- Rear half of a screen that serves as a robot's head; 500 a year, indoors.
- Datum: middle of the screen window, on the seam with the front half; y up, z rearward.
- Front half: outline 125 mm wide, from y 36.5 to −54.5, with screw holes at (±56, 17) and (±56, −22).
- Neck strip: lies on the back at z 13, with holes at (±11, 1) and (±11, 17).
- Neck screw: its head reaches y −53.1 below the middle.
- USB: plug, 10.6 × 7 mm, enters from behind at (−36, −16), turned 45°. A P-clip for its cable screws on at (−46.6, −35.1), seated at z 14.15.
- Loads: the robot is lifted by this piece, 22 N; in a backward fall, 26 N rearward at the top edge.

This half carries the robot when someone picks it up by the head, so the neck fixing matters most. Four bosses behind the strip give thread-forming screws 4.5 mm of ABS. In a fall, 26 N acts 27.5 mm above the screws' centre. Over rows 16 mm apart that is 45 N a row, or 22 N a screw. Spread over the thread's cylinder it is under 1 MPa.

White ABS, moulded with a 2 mm wall and 2° of draft, gives a smooth case with rounded rear edges. The four seam screws run in deep wells inside towers that join the side walls, so the towers brace the case. A 1 mm lip from jaw to jaw over the top steps into the front half and aligns the seam.

The chin is notched up to y −50.5, because a full chin would strike the neck screw. The plug's opening is 12 × 8.4 mm, and a raised pad brings the cable clip level with the plug.

CAD program (CadQuery, mm):

```python
"""Monitor back. z points to the rear"""

from math import cos, radians, sin
import cadquery as cq

BOTH = (-1, 1)
SHEET = 1.5
M2_CLEAR = 2.3
M2_PILOT = 1.6
DRAFT = 1.0
END_DRAFT = 3.0
BOARD_T = 1.6
CASE_TOP, CASE_SHOULDER, CASE_WAIST, CASE_JAW, CASE_CHIN = 36.5, (59.0, 32.5), (62.5, -3.0), (58.0, -41.5), -54.5
CASE_WALL, CASE_CORNER, CASE_DRAFT = 2.0, 5.0, 2.0
CHIN_STEP = (-37.5, -41.5)
CASE_BACK_DEPTH = 13.0
CHIN_NOTCH_Y, CHIN_NOTCH_HALF = -50.5, 13.0
CASE_SCREWS = [(s * 56.0, y) for s in BOTH for y in (17.0, -22.0)]
DISPLAY_Z = -1.0
DISPLAY_USB = (36.0, -16.0)
BOSS_D = 4.4
TOWER_D = 8.6
TOWER_WELL_D = 5.6
LIP_H = 1.0
BRACKET_SCREWS = [(s * 11.0, y) for s in BOTH for y in (1.0, 17.0)]  # round the head's centre of percussion
USB_D = 3.5
USB_BOOT_Z = 6.0
USB_HOLE = (12.0, 8.4)
DISPLAY_USB_H, DISPLAY_USB_TURN = 8.1, 45
CLIP_T = 0.8
CLIP_REACH = 6.0
CLIP_FROM_PLUG = 21.0
CLIP_Z = CLIP_T + USB_D / 2
MONITOR_PLUG = cq.Location((-DISPLAY_USB[0], DISPLAY_USB[1], BOARD_T - DISPLAY_Z + DISPLAY_USB_H), (0, 0, 180 + DISPLAY_USB_TURN))
MONITOR_CLIP = MONITOR_PLUG * cq.Location((CLIP_FROM_PLUG, CLIP_REACH, USB_BOOT_Z - CLIP_Z), (0, 0, -90))


def holes(places, d, depth=SHEET):
    return cq.Workplane("XY").pushPoints(places).circle(d / 2).extrude(depth)


def pegs(places, d, z_from, z_to, draft=DRAFT):
    """Drafted cylinders that are d across at z_from and widen toward z_to."""
    return cq.Workplane("XY", origin=(0, 0, z_from)).pushPoints(places).circle(d / 2).extrude(z_to - z_from, taper=-draft)


def case_outline(inset):
    (shoulder, waist, jaw), (shoulder_2, waist_2, jaw_2) = [[(s * x, y) for x, y in (CASE_SHOULDER, CASE_WAIST, CASE_JAW)] for s in (1, -1)]
    sharp = (
        cq.Workplane("XY")
        .moveTo(*shoulder)
        .threePointArc((0, CASE_TOP), shoulder_2)
        .threePointArc(waist_2, jaw_2)
        .threePointArc((0, CASE_CHIN), jaw)
        .threePointArc(waist, shoulder)
        .close()
        .val()
    )
    arcs = []
    for arc in sharp.fillet2D(CASE_CORNER, sharp.Vertices()).Edges():
        points = [arc.positionAt(t) for t in (0, 0.5, 1)]
        arcs.append(cq.Edge.makeThreePointArc(*(p + (arc.arcCenter() - p).normalized() * inset for p in points)))
    return cq.Workplane("XY").add(cq.Wire.assembleEdges(arcs)).toPending()


def monitor_back_form(inset):
    form = (
        case_outline(inset)
        .extrude(CASE_BACK_DEPTH - inset, taper=CASE_DRAFT)
        .faces(">Z")
        .edges()
        .fillet(4 - inset)
    )
    half, y = CHIN_NOTCH_HALF + inset / 2, CHIN_NOTCH_Y + inset
    notch = cq.Wire.makePolygon(
        [cq.Vector(*p, -1) for p in ((half + 10, y - 12), (half, y), (-half, y), (-half - 10, y - 12))], close=True
    )
    along = cq.Vector(0, sin(radians(CASE_DRAFT)), cos(radians(CASE_DRAFT)))
    return form.cut(cq.Workplane(obj=cq.Solid.extrudeLinear(notch, [], along * (CASE_BACK_DEPTH + 2))))


def case_lip(outer, inner):
    """The band of the stepped seam, from jaw to jaw over the top."""
    above_step = cq.Workplane("XY", origin=(0, CHIN_STEP[0] + 2 * outer, 0)).box(200, 100, 4 * LIP_H, centered=(True, False, True))
    return case_outline(outer).extrude(-LIP_H).cut(case_outline(inner).extrude(-LIP_H)).intersect(above_step)


inside, (*clip, clip_z) = CASE_BACK_DEPTH - CASE_WALL, MONITOR_CLIP.toTuple()[0]
clip = tuple(clip)

room = monitor_back_form(CASE_WALL)
for x, y in CASE_SCREWS:  # screw towers, joined to the side walls
    room = room.cut(
        cq.Workplane("XY", origin=(x * 1.1, y, CASE_BACK_DEPTH))
        .slot2D(abs(x) * 0.2 + TOWER_D, TOWER_D)
        .extrude(-CASE_BACK_DEPTH, taper=DRAFT)
    )
room = room.cut(pegs([*BRACKET_SCREWS, clip], BOSS_D, inside - 2.5, CASE_BACK_DEPTH))

# pad under the cable clip
pad = (
    cq.Workplane(cq.Plane(MONITOR_CLIP))
    .center(CLIP_REACH / 2, 0)
    .slot2D(CLIP_REACH + BOSS_D, BOSS_D)
    .extrude(CASE_BACK_DEPTH - clip_z, taper=-END_DRAFT)
)
usb_window = (
    cq.Workplane(cq.Plane(MONITOR_PLUG))
    .rect(*USB_HOLE)
    .extrude(CASE_WALL + 1)
    .edges("|Z")
    .fillet(1.5)
)

result = (
    monitor_back_form(0)
    .cut(room)
    .union(case_lip(CASE_WALL / 2 + 0.2, CASE_WALL))
    .cut(pegs(CASE_SCREWS, TOWER_WELL_D, SHEET, CASE_BACK_DEPTH + 1))
    .cut(holes(CASE_SCREWS, M2_CLEAR))
    .union(pad)
    .cut(holes([*BRACKET_SCREWS, clip], M2_PILOT, clip_z))
    .cut(usb_window)
)
```
